Ten 50 mL conical tubes with standard solutions, 29 mm across and 114 mm tall, need a holder on the deck of an autosampler, upright and with their feet 3 mm above the tray's floor. From a datum on that floor (x right, y rear), two 4 mm pins stand 5 mm high at (0, -98) and (-6, 90), the free area runs from x = -45 to 45 and y = -120 to 120, and the probe reaches only points within 116 mm of a post that moves along y = 0 from x = 80.5 to the right. Users lift the holder out to wash it and must not be able to put it back the wrong way round; it is splashed with dilute nitric and hydrochloric acid, metal traces are not allowed, and 300 are made a year.

The probe's reach decides the layout. Two rows of five would put the left row's ends at y = ±68, which is 119 mm from the post's nearest point, just too far. So the right row has six places and the left row four, whose ends at (-17.5, ±51) lie 110 mm away.

The block is milled from PP, which stands both acids and brings no metal. Its holes are 30 mm across, 1 mm more than a tube, and 34 mm apart along the rows, which leaves 4 mm walls. They are 37 mm deep in a 40 mm block: the 3 mm floor sets the tubes' height, and a third of each tube is held.

The outline is 73 x 216 mm. Its two left corners, beyond the short row, hold nothing and are cut off.

Two holes drop over the pins, 4.5 mm wide at (0, -98) and 6.5 mm at (-6, 90). Two equal pins don't keep the block from going on the wrong way round: when it is turned half round each hole finds the other pin, and the block sits just 6 mm further left and 8 mm further forward, still within the free area. So the deck's designer is asked to make the pin at (-6, 90) 6 mm thick instead of 4, and as high as before; the 4.5 mm hole can't drop over that pin, and the block fits one way only. The wider hole doesn't do this alone: over two 4 mm pins the block still goes on both ways. The top edges are rounded 1.5 mm for hands and easy wiping.

CAD program (OpenSCAD, mm):

```openscad
// Standards block.

$fn = 96;

eps = 0.01;
LEAD_IN = 0.5;
DECK_T = 12;
DECK_Z = 138;
RIM_H = 3;
FLOOR_T = DECK_T - RIM_H;
FLOOR_Z = DECK_Z + FLOOR_T;
EDGE_R = 1.5;
TUBE_Z = 150;
STANDARDS_L = 73;
STANDARDS_W = 216;
STANDARDS_H = 40;
STANDARDS_CUT = [33, 38];
STANDARD_PITCH = 34;
STANDARD_HOLE = 30;
STANDARD_PLACES = [
    for (row = [[17.5, 6], [-17.5, 4]], k = [0 : row[1] - 1])
        [row[0], (k - (row[1] - 1) / 2) * STANDARD_PITCH]
];
STANDARDS_PINS = [[0, -98], [-6, 90]];
STANDARDS_PIN_HOLES = [4.5, 6.5];  // for pins of 4 and 6, so that the block goes on one way only
CORNER_R = 4;

// A hole down from z = 0, with an optional conical lead-in at its mouth.
module hole(d, depth, lead = 0) {
    translate([0, 0, -depth])
        cylinder(d = d, h = depth + eps);
    if (lead > 0)
        translate([0, 0, -lead])
            cylinder(r1 = d / 2, r2 = d / 2 + lead + eps, h = lead + eps);
}

// The outline with rounded corners, drawn in by inset.
module plan(inset = 0) {
    x = STANDARDS_L / 2;
    y = STANDARDS_W / 2;
    dx = STANDARDS_CUT[0];
    dy = STANDARDS_CUT[1];
    offset(r = CORNER_R - inset)
        offset(delta = -CORNER_R)
            polygon([[x, -y], [x, y], [dx - x, y], [-x, y - dy], [-x, dy - y], [dx - x, -y]]);
}

// The block with its top edge rounded.
module body() {
    steps = $fn / 4;
    hull()
        for (i = [0 : steps]) {
            a = 90 * i / steps;
            linear_extrude(height = STANDARDS_H - EDGE_R * (1 - sin(a)))
                plan(EDGE_R * (1 - cos(a)));
        }
}

difference() {
    body();
    for (place = STANDARD_PLACES)
        translate([place[0], place[1], STANDARDS_H])
            hole(STANDARD_HOLE, STANDARDS_H - (TUBE_Z - FLOOR_Z), lead = LEAD_IN);
    for (i = [0 : len(STANDARDS_PINS) - 1])
        translate([STANDARDS_PINS[i][0], STANDARDS_PINS[i][1], STANDARDS_H])
            hole(STANDARDS_PIN_HOLES[i], STANDARDS_H + eps);
}
```
